In a 200 A outdoor fuse cutout, a conductor lies on the upper steel arm and links the line's jumper to the contacts. Datum: the insulator's axis and the arm's top face.

- Jumper: two M8 bolts through an upright face, 8 mm out from the axis, 31 and 61 mm up. The jumper may pull 170 N on the upper one, square to that face.
- Arm: one M6 screw with a 14 mm washer, 24 mm out. The arm turns down with an outer radius of 26 mm to a front face 242 mm out.
- Contact leaf: clamped on top by two M8 carriage bolts, 181 and 205 mm out. Their 8 mm square necks reach 1 mm into the conductor.
- Side jaws: 12 mm high and together about 31 mm wide, on two M4 screws 13 mm apart, 52 mm below the datum. A 0.8 mm spring lies between arm and conductor there.
- Current density: 2.5 A/mm² at most.
- Open to weather; 2,400 a year.

One copper strip runs from the jumper to the jaws, so the current meets no joint on the way. It is 30 x 4 mm: 200 A on 120 mm² is 1.7 A/mm², and 2.4 where a bolt hole leaves 84 mm².

The holes for the carriage bolts are 9 mm squares. The necks measure 11.3 mm over their corners and would not enter round 9 mm holes, and the leaf would then not be clamped flat.

The lug is bent up with an inside radius of 4 mm, one thickness. That bend ends 16 mm out, and the arm screw's washer begins at 17. With 6 mm, the washer would ride up on the curve. At the front the inside radius is 26 mm, to follow the arm, and the strip ends level with the jaws' lower edge.

A pull of 170 N on the upper bolt, 59 mm above the strip on the arm, gives 10 N·m. On 80 mm³ that is 125 MPa, about 0.6 of the copper's yield, and I would allow no more.

The strip is laser-cut, bent and tinned, which keeps the bolted faces from tarnishing.

CAD program (build123d, mm):

```python
"""Upper strap. Heights count from the arm's underside, 8 mm below the brief's datum."""

from build123d import *

PAD_CIRCLE = 48
CLEAR = {4: 4.5, 6: 6.6, 8: 9}  # ISO 273, medium
ARM_T = 8
ARM_R = 18
LEG_X = 242
STRAP_T, STRAP_W = 4, 30
LUG_X, LUG_TOP, LUG_END, LUG_PITCH = 8, 84, 15, 30  # two M8 studs for cable lugs
LUG_Z = [LUG_TOP - LUG_END - i * LUG_PITCH for i in (0, 1)]
HOOD_BOLTS, NECK_HOLE = (181, 205), 9  # square, for the neck of DIN 603 M8
JAW_Z = -44
JAW_W = 12
JAW_SCREW_Y = 6.5
BACK_T = 0.8
STRAP_Z = ARM_T + STRAP_T / 2
JAW_X = LEG_X + BACK_T + STRAP_T
SIDES = -1, 1
LUG_PATH = [(LUG_X + STRAP_T / 2, LUG_TOP), (LUG_X + STRAP_T / 2, STRAP_Z)]
UPPER_STRAP_PATH = LUG_PATH + [(JAW_X - STRAP_T / 2, STRAP_Z), (JAW_X - STRAP_T / 2, JAW_Z - JAW_W / 2)]
UPPER_STRAP_R = [STRAP_T, ARM_R + ARM_T]


def strip(path, thick, width, radii, plane=Plane.XZ):
    """Sheet bent along a centre line, with one inside radius for each corner."""
    with BuildPart() as sheet:
        with BuildSketch(plane):
            with BuildLine():
                FilletPolyline(path, radius=[r + thick / 2 for r in radii])
            trace(line_width=thick)
        extrude(amount=width / 2, both=True)
    return sheet.part


def strap(path, radii):
    with BuildPart() as bar:
        add(strip(path, STRAP_T, STRAP_W, radii))
        with Locations(Plane.YZ.offset(LUG_X)), Locations([(0, z) for z in LUG_Z]):
            Hole(CLEAR[8] / 2, STRAP_T)
        with Locations((PAD_CIRCLE / 2, 0, STRAP_Z)):
            Hole(CLEAR[6] / 2, STRAP_T)
    return bar.part


with BuildPart() as bar:
    add(strap(UPPER_STRAP_PATH, UPPER_STRAP_R))
    with Locations([(x, 0, STRAP_Z) for x in HOOD_BOLTS]):
        Box(NECK_HOLE, NECK_HOLE, STRAP_T, mode=Mode.SUBTRACT)
    with Locations(Plane.YZ.offset(JAW_X)), Locations([(s * JAW_SCREW_Y, JAW_Z) for s in SIDES]):
        Hole(CLEAR[4] / 2, STRAP_T)

result = bar.part
```
